We need the cutting blade for a general-purpose bench plane. It lies bevel down on a 45 degree bed and must be interchangeable with common spares: 50 mm wide, with an 11 mm lengthwise slot.

Distances are up the bed from the cutting edge. The bed begins at 7 mm and ends at 131 mm. Through the slot pass a fixed screw with a 10.4 mm head at 61 mm, a 4.5 mm wide feed tip at 102 mm and a 10.7 mm steering disc at 114.5 mm. The blade is fed 3 mm each way past the screw and the disc; the tip moves with it.

A second plate lies on top, held by a screw from below at 82 mm. That screw's 16 mm head must pass through the blade when the two are parted for sharpening, without taking the screw out. A clamp presses the stack with up to 910 N near the edge.

The edge must hold in hardwood and be sharpened many times on ordinary stones. Make 20,000 a year.

An edge for hardwood that still takes an ordinary stone points to O1 tool steel at 60 HRC. A 25 degree bevel on the 45 degree bed leaves 20 degrees of clearance behind the edge.

I make the blade 2 mm thick. The bevel is then 4.3 mm long and at mid-feed ends before the bed begins at 7 mm, so the blade lies there on its full flat face.

The slot ends in a 17.5 mm eye, which passes the 16 mm screw head. I centre the eye 40 mm from the edge, so that 31 mm of solid steel lies ahead of it for sharpening. As the blade wears it slides down the bed, so the slot must run on above the disc. It ends at 165 mm, 45 mm past the disc's upper side, and outlasts the steel at the edge. The blade is 185 mm long with a rounded top.

It is blanked from strip with slot and eye in one stroke, hardened in oil, then ground on both faces and the bevel.

The model, in FreeCAD:

```python
"""Iron."""

from math import radians, tan

import FreeCAD as App
import Part
from FreeCAD import Vector

IRON_W, IRON_T, BEVEL, SLOT_W, SLOT_END = 50, 2, 25, 11, 165
IRON_TOP = [(IRON_W / 2, 148, 20), (18.5, 180, 6), (0, 187.5, 32)]
EYE_D, EYE_V = 17.5, 40  # passes the chipbreaker screw's head


def both_sides(half):
    return half + [(-a, b) for a, b in reversed(half) if a]


def prism(points, direction):
    return Part.Face(Part.makePolygon(points + points[:1])).extrude(direction)


outline = both_sides([(IRON_W / 2, 0), *[(x, y) for x, y, _ in IRON_TOP]])
iron = prism([Vector(x, y, 0) for x, y in outline], Vector(0, 0, -IRON_T))
for x, y, radius in IRON_TOP:
    corners = [
        e
        for e in iron.Edges
        if all(abs(abs(v.X) - x) < 0.1 and abs(v.Y - y) < 0.1 for v in e.Vertexes)
    ]
    iron = iron.makeFillet(radius, corners)

# the slot runs from the middle of the eye to its round end
slot_top = SLOT_END - SLOT_W / 2
slot = Part.makeBox(SLOT_W, slot_top - EYE_V, IRON_T, Vector(-SLOT_W / 2, EYE_V, -IRON_T))
slot_round = Part.makeCylinder(SLOT_W / 2, IRON_T, Vector(0, slot_top, -IRON_T))
eye = Part.makeCylinder(EYE_D / 2, IRON_T, Vector(0, EYE_V, -IRON_T))

# bevel down
bevel = prism(
    [
        Vector(-IRON_W, 0, 0),
        Vector(-IRON_W, 0, -IRON_T),
        Vector(-IRON_W, IRON_T / tan(radians(BEVEL)), -IRON_T),
    ],
    Vector(2 * IRON_W, 0, 0),
)

result = iron.cut(slot).cut(slot_round).cut(eye).cut(bevel).removeSplitter()
Part.show(result)
```
